A plastic slider couples a motor's shaft to its encoder. Each shaft ends in a flat tang that sits in a greased pocket of the slider, and any looseness there shows up as a position error. We want something in the pocket that keeps the tang on one flank.

With the tang against that flank, 0.91 mm is free between its other side and the pocket's wall. Take that wall as datum. The pocket is 13.3 mm long and 3.1 mm deep. The shorter tang is 7.4 mm long, centred in the pocket. Torque across the joint reaches 15 N mm either way. The tang must still slide a few hundredths of a millimetre each turn, so keep the push below 10 N. Temperature reaches about 95 °C. Two per motor, 40,000 a year.

To stop the tang rocking off its flank, the push times half the tang's length must exceed the torque: 15/3.7 = 4 N. I aim for nearly twice that.

A bowed leaf fits the narrow space. It is 13 mm long, 3 mm wide and 0.3 mm thick, with two straight arms at 8° and a 3 mm radius at the crown. Its ends stand on the pocket's wall and the crown presses the middle of the tang. Free height is 1.18 mm at the rounded crown, so the pocket presses it by about 0.265 mm.

As a beam on two ends its rate is 48 × 190,000 × 0.00675/13³ = 28 N/mm, which gives 7.4 N. Bending stress is 7.4 × 13/4 × 6/(3 × 0.3²) = 530 MPa, which hard-rolled 301 stainless bears. It is blanked from strip, bowed in the same tool and tumbled, so that its edges do not scrape the plastic.

The model, in build123d:

```python
"""Coupling spring. A bowed leaf along y, drawn free: its ends stand on x = 0 and its crown points to -x."""

from build123d import *

LEAF_L = 13
LEAF_W = 3
LEAF_T = 0.3
LEAF_R = 3
LEAF_ANGLE = 8


def figure(points, plane=Plane.XY):
    """A closed figure through (x, y), or (x, y, radius) at a rounded corner."""
    area = sum(a[0] * b[1] - a[1] * b[0] for a, b in zip(points, points[1:] + points[:1]))
    with BuildSketch() as sketch:
        Polygon(*[p[:2] for p in (points if area > 0 else points[::-1])], align=None)
        for x, y, radius in (p for p in points if len(p) == 3):
            fillet(sketch.vertices().sort_by_distance((x, y, 0))[0], radius)
    return plane * sketch.sketch


cos, sin = polar(1, LEAF_ANGLE)
rise = LEAF_L / 2 * sin / cos
end = lambda side: [(0, side * (LEAF_L / 2 - LEAF_T * sin)), (-LEAF_T * cos, side * LEAF_L / 2)]
inside, outside = (-rise + LEAF_T * sin * sin / cos, 0, LEAF_R), (-rise - LEAF_T * cos, 0, LEAF_R + LEAF_T)
with BuildPart() as leaf:
    extrude(figure([inside, *end(1), outside, *end(-1)[::-1]]), LEAF_W / 2, both=True)

result = leaf.part
```
